This part collects the flux of four magnet stacks in a round chuck and passes it to a rail above. Measure radii from the chuck's centre, along the part's own axis, and heights from the magnets' tops.

- Below: M8 cap screws come through the magnets at radii 170, 264, 368 and 454 mm. Their heads seat at 17.5 mm height. Each head, 8 mm high, gets a 4 mm resin plug that must stay below the top face.
- Above: the rail is held by M8 screws at 150 mm on the axis, and at 300 and 465 mm, 25 mm either side of it. They enter by 14.5 mm.
- Around: a steel pocket 85 mm wide, from 127.5 to 490 mm radius. Keep 7 mm from it, and 14 mm from identical neighbours at 20° either side.

It must carry 3.5 mWb lengthwise and an upward pull of 4,000 N. It is potted in epoxy. We need 720 a year.

Low-carbon steel carries flux well and releases it easily, so the part is S235 flat bar, milled and then ground on both faces: one beds on the magnets, the other on the rail.

The outline runs from 135 to 482.5 mm radius and is 70 mm wide, which leaves 7.5 mm to the pocket. Inside about 242 mm it tapers, to keep 15 mm between neighbours.

Height follows from the screws: 17.5 mm to the seat, 8 mm of head, 4 mm of plug and 0.5 mm to spare make 30 mm. The full section is then 21 cm², and 3.5 mWb through it is 1.67 T. Beside the screw holes about 17.5 cm² is left, which gives 2.0 T, close to saturation but only over a short length.

Four 9 mm holes have 15 mm counterbores, 12.5 mm deep. Five M8 holes are 22 mm deep, so they stay blind and 8 mm of steel closes them below. Every hole is worked from the top, in one clamping.

The model, in FreeCAD:

```python
"""Pole."""

from math import cos, radians, tan

import FreeCAD as App
import Part
from FreeCAD import Vector

POLES = 18
PITCH = 360 / POLES
BOSS_R, POCKET_END, POCKET_W = 127.5, 490, 85
BORDER = 7.5  # resin between pole and body
POLE_H = 30
SMALL = (44, 24)
LARGE = (80, 50)
STACKS = [(170, SMALL), (264, LARGE), (368, LARGE), (454, SMALL)]
POLE_SINK = 12.5
POLE_FROM, POLE_TO, POLE_W = BOSS_R + BORDER, POCKET_END - BORDER, POCKET_W - 2 * BORDER
M8_HOLE = 9
M8_BORE = 15
M8_DEPTH = 22
RAIL_CORNER = 2
RAIL_SCREWS = [(150, 0)] + [(x, y) for x in (300, 465) for y in (-25, 25)]


def sector_bar(start, end, width, gap):
    """Corners of a bar that tapers inward, so that it keeps a gap to its neighbours."""
    half = radians(PITCH / 2)
    tip = start * tan(half) - gap / 2 / cos(half)
    knee = (width / 2 + gap / 2 / cos(half)) / tan(half)
    side = [(start, -tip), (knee, -width / 2), (end, -width / 2)]
    return side + [(x, -y) for x, y in reversed(side)]


points = [Vector(x, y, 0) for x, y in sector_bar(POLE_FROM, POLE_TO, POLE_W, 2 * BORDER)]
pole = Part.Face(Part.makePolygon(points + points[:1])).extrude(Vector(0, 0, POLE_H))

# upright edges at both ends
corners = [
    e for e in pole.Edges
    if abs(e.CenterOfMass.z - POLE_H / 2) < 0.01
    and min(abs(e.CenterOfMass.x - POLE_FROM), abs(e.CenterOfMass.x - POLE_TO)) < 0.01
]
pole = pole.makeFillet(RAIL_CORNER, corners)

holes = []
for x, _ in STACKS:
    holes.append(Part.makeCylinder(M8_HOLE / 2, POLE_H + 2, Vector(x, 0, -1)))
    holes.append(Part.makeCylinder(M8_BORE / 2, POLE_SINK + 1, Vector(x, 0, POLE_H - POLE_SINK)))
for x, y in RAIL_SCREWS:
    holes.append(Part.makeCylinder(8 / 2, M8_DEPTH + 1, Vector(x, y, POLE_H - M8_DEPTH)))

result = pole.cut(holes)
Part.show(result)
```
